- Moves water upward through the filter of a pool cleaning robot: at least 18 m³/h, against about 10 kPa.
- Motor: 0.3 N m at 2,800 rpm, clockwise seen from above.
- Shaft: 6 mm, with a flat 2.55 mm from its axis. Datum: the top of the washer that the propeller sits on, 12 mm across. The flat runs from 0.5 to 12 mm, where the 6 mm shaft ends. Its M5 thread starts at 13.6 mm, and an M5 lock nut must bear on the hub at 14 mm.
- Duct: round, with a radius of 37.4 mm at the datum and 37.2 mm at 14 mm.
- Fine grit passes the filter now and then. The water is chlorinated, at 28 °C.
- 3,000 a year, at a low piece price.

With a radius of 36 mm the blades clear the duct by about 1.3 mm, enough for moulding tolerance and a little shaft play. The hub is 13.4 mm across, which leaves 3,930 mm² for the flow.

A pitch of 53 mm at 46.7 rev/s would move 9.7 l/s, or 35 m³/h, without slip. That leaves nearly half for slip and back-pressure. Whether it draws 0.3 N m at the working point must be tested.

There are four blades, each spanning 66°. Together they cover 264°, so no blade hides another from above, and a plain two-part mould opens without slides. A hub that narrowed upward all the way would hook the lower half of the mould under the blades, by up to 0.09 mm. So the hub is drafted by 0.6° both ways from the mould's parting line: above the line it narrows upward, and below it downward, to 12.9 mm at the foot, which still covers the 12 mm washer. The line climbs within each blade and comes down in the gap to the next one, at 18° to the axis, so that the halves of the mould close on a slope. In the gaps it leaves a step of up to 0.2 mm on the hub. The blades are about 2.7 mm thick at the root and 1.9 mm at the tip.

Glass-filled nylon is stiff enough for thin blades and cheap to mould. The D-shaped bore narrows upward by its draft: it has 0.15 mm of room at the flat's lower end and 0.03 mm at its upper end, so the propeller slides on and is driven without a key. The hub is 14 mm high, and the nut clamps it on the washer.

CAD program (build123d, mm):

```python
"""Propeller. z runs up the shaft, and the datum, the washer's top, is at z = 190."""

from functools import cache
from math import cos, radians, sin, tan
from build123d import *

DRAFT = 1
FINE = 0.6
CUT = Mode.SUBTRACT
PROP_SPAN, PROP_R, BLADES, BLADE_SWEEP, BLADE_PITCH = (190, 204), 36, 4, 66, 53


def lean(height, angle=DRAFT):
    return abs(height) * tan(radians(angle))


def polar(r, angle, centre=(0, 0)):
    return centre[0] + r * cos(radians(angle)), centre[1] + r * sin(radians(angle))


def outline(corners):
    """A flat outline through corners (x, y), rounded where a corner is (x, y, radius)."""
    with BuildSketch() as flat:
        Polygon(*[c[:2] for c in corners], align=None)
        for x, y, radius in (c for c in corners if len(c) > 2 and c[2]):
            fillet(flat.vertices().sort_by_distance((x, y, 0))[0], radius)
    return flat.sketch


def slab(x0, x1, y0, y1, radius=0):
    return outline([(x0, y0, radius), (x1, y0, radius), (x1, y1, radius), (x0, y1, radius)])


def sector(r, start, end):
    with BuildSketch() as flat:
        with BuildLine():
            Polyline(polar(r, start), (0, 0), polar(r, end))
            ThreePointArc(polar(r, start), polar(r, (start + end) / 2), polar(r, end))
        make_face()
    return flat.sketch


def prism(sketch, z0, z1, draft=0, on=Plane.XY):
    """A sketch drawn out from z0 to z1, which narrows by the draft on its way."""
    face, way = sketch.faces()[0], Vector(0, 0, abs(z1 - z0))
    solid = Solid.extrude_taper(face, way, draft) if draft else Solid.extrude(face, way)
    return on.location * Pos(0, 0, z0) * (solid if (z1 > z0) == (solid.center().Z > 0) else solid.mirror(Plane.XY))


def peg(at, d, z0, z1, draft=0, on=Plane.XY):
    """A round body, d across at z0, which narrows by the draft towards z1."""
    plane, height = Plane((*at, z0), z_dir=(0, 0, z1 - z0)), abs(z1 - z0)
    solid = Solid.make_cone(d / 2, d / 2 - lean(height, draft), height, plane) if draft else Solid.make_cylinder(d / 2, height, plane)
    return on.location * solid


O = (0, 0)
SHAFT_FLAT = 2.55
BLADE_FOOT = PROP_SPAN[0] + 0.8
BLADE_Z = (BLADE_FOOT, BLADE_FOOT + BLADE_PITCH * BLADE_SWEEP / 360)


def wound(sketch, z0, z1):
    """A section screwed up along the propeller's helix, which starts at the blade's lower edge."""
    turn = BLADE_SWEEP / (BLADE_Z[1] - BLADE_Z[0])
    helix = Solid.extrude_linear_with_rotation(sketch.faces()[0], (0, 0, 0), (0, 0, z1 - z0), (z1 - z0) * turn)
    return Pos(0, 0, z0) * Rot(0, 0, (z0 - BLADE_Z[0]) * turn) * helix


@cache
def make_propeller():
    with BuildPart() as propeller:
        # the hub narrows upward above the mould's parting line and downward below it; the line climbs within each blade and slants down in the gap to the next
        below = prism(outline([(-6.8, PROP_SPAN[0] - 1), (5.7, PROP_SPAN[0] - 1), (2.2, BLADE_Z[1] - 0.9)]), 2, 8, on=Plane.YZ)
        add(peg(O, 13.4, *PROP_SPAN, FINE))
        with PolarLocations(0, BLADES, 45):
            add(below, mode=CUT)
        add(peg(O, 13.1, BLADE_Z[1], PROP_SPAN[0], FINE))
        blade = wound(outline([(5, -1.6), (PROP_R + 2, -4.4), (PROP_R + 2, 4.4), (5, 1.6)]), *BLADE_Z).intersect(prism(sector(PROP_R, 0, BLADE_SWEEP), *PROP_SPAN)).solid()
        with PolarLocations(0, BLADES):
            add(blade)
        with BuildSketch() as bore:
            Circle(3.16)
            add(slab(-4, 4, SHAFT_FLAT + 0.16, 5), mode=CUT)
        add([prism(bore.sketch, *PROP_SPAN, FINE), peg(O, 6.4, PROP_SPAN[0], PROP_SPAN[0] + 1)], mode=CUT)
    return propeller.part


result = make_propeller()
```
